A quadcopter's motor sits on this plate at the end of each arm; a second plate lies 10 mm below. Datum: motor axis, x outward along the arm.

- Motor: four M3 threads on a 19 mm circle, thrust 40 N upward. Its turning shaft ends flush with the mounting face. The leads leave midway between two screws and should run close to one of the struts.
- Two struts reach in from the body, with tabs 6.9 × 4 mm centred at (−18.7, ±7.4) mm. Each converges on the arm's centreline at 16.2°.
- The leads follow the strut on one side in two of the arms, and the strut on the other side in the other two.
- Three M3 spacers, 5 mm across, at (15.6, ±16) and (−22.3, 0) mm.
- A soft guard will be shaped to the plate's outer end.
- 600 a year, with as few kinds of spare as possible.

One plate should serve all four arms, so I make it flat and equal on both faces: 2 mm phenolic laminate, routed, with no countersinks. Turned over, it becomes the other hand.

Only the motor holes need that trick. With the screws at 30° from the arm's centreline, the leads leave at 15°, almost parallel to a strut at 16.2°. Turning the plate over sends them to the other strut. The holes are 3.2 mm, and an 8 mm opening keeps the plate off the turning shaft end.

The strut slots are 7 × 4.2 mm, relieved at the corners with 1.1 mm radius so that square tabs enter. The outline is drawn round the three spacers, hollow along the sides and outer edge to save mass. The inner edge is crowned by 2.8 mm, which leaves 3.4 mm of sheet behind the inner screw hole.

CAD program (build123d, mm):

```python
"""Upper mount plate."""

import functools
import math
from build123d import *

M3_HOLE = 3.2
MOUNT_T = 2
STRUT_T = 4
CORNER_R = 1.1  # inside corners and slot reliefs, a little over the 2 mm burr
SHEET_PLAY = 0.2
V_HALF_ANGLE = 16.2
TIP_TAB_AT = (-18.7, 7.4)  # from the motor axis, along and across the heading
TIP_TAB = 7
MOUNT_EDGE = [(-24.5, 15.5, 2.5, 3.6), (21, 22, 4, 0)]
MOUNT_INNER_CROWN, MOUNT_OUTER_HOLLOW = 2.8, 3
MOUNT_POSTS = [(15.6, 16), (15.6, -16), (-22.3, 0)]
MOTOR_CIRCLE, MOTOR_HOLE_TURN, SHAFT_HOLE = 19, 30, 8  # four M3 on a 19 mm circle
SIDES = (1, -1)


def contour(rows):
    """A face from corners (x, y, radius, hollow), anticlockwise; hollow bows the edge to the next corner inward."""
    rows = [(*row, 0)[:4] for row in rows]
    with BuildSketch() as sketch:
        with BuildLine():
            for (x, y, _, hollow), (x1, y1, *_) in zip(rows, rows[1:] + rows[:1]):
                if hollow:
                    SagittaArc((x, y), (x1, y1), hollow)
                else:
                    Line((x, y), (x1, y1))
        make_face()
        for x, y, radius, _ in rows:
            if radius:
                fillet(sketch.vertices().sort_by_distance((x, y, 0))[0], radius)
    face = sketch.face()
    return face if face.normal_at().Z > 0 else -face


def both_halves(half, first_hollow, last_hollow):
    """The corners of a half outline and of its mirror image in x, with the hollows of the two edges that cross the middle."""
    hollows = [row[3] for row in half[:-1]]
    other = [(-x, y, r, h) for (x, y, r, _), h in zip(half[::-1], hollows[::-1] + [first_hollow])]
    return half[:-1] + [(*half[-1][:3], last_hollow)] + other


def tab_slot(length):
    """A slot for a strut's tab, with its four corners relieved."""
    width, inset = STRUT_T + SHEET_PLAY, CORNER_R * math.sqrt(0.5) - 0.02
    with BuildSketch() as slot:
        Rectangle(length, width)
        with GridLocations(length - 2 * inset, width - 2 * inset, 2, 2):
            Circle(CORNER_R)
    return slot.sketch


@functools.cache
def mount_outline():
    rows = both_halves([(y, x, r, h) for x, y, r, h in MOUNT_EDGE], -MOUNT_INNER_CROWN, MOUNT_OUTER_HOLLOW)
    return contour(rows).rotate(Axis.Z, -90)


def mount_blank():
    with BuildSketch() as blank:
        add(mount_outline())
        with Locations(*[Pos(TIP_TAB_AT[0], s * TIP_TAB_AT[1]) * Rot(0, 0, -s * V_HALF_ANGLE) for s in SIDES]):
            add(tab_slot(TIP_TAB), mode=Mode.SUBTRACT)
        with Locations(*MOUNT_POSTS):
            Circle(M3_HOLE / 2, mode=Mode.SUBTRACT)
        Circle(SHAFT_HOLE / 2, mode=Mode.SUBTRACT)
    return blank.sketch


with BuildPart() as plate:
    extrude(mount_blank(), amount=MOUNT_T / 2, both=True)
    with PolarLocations(MOTOR_CIRCLE / 2, 4, MOTOR_HOLE_TURN):
        Hole(M3_HOLE / 2)

result = plate.part
```
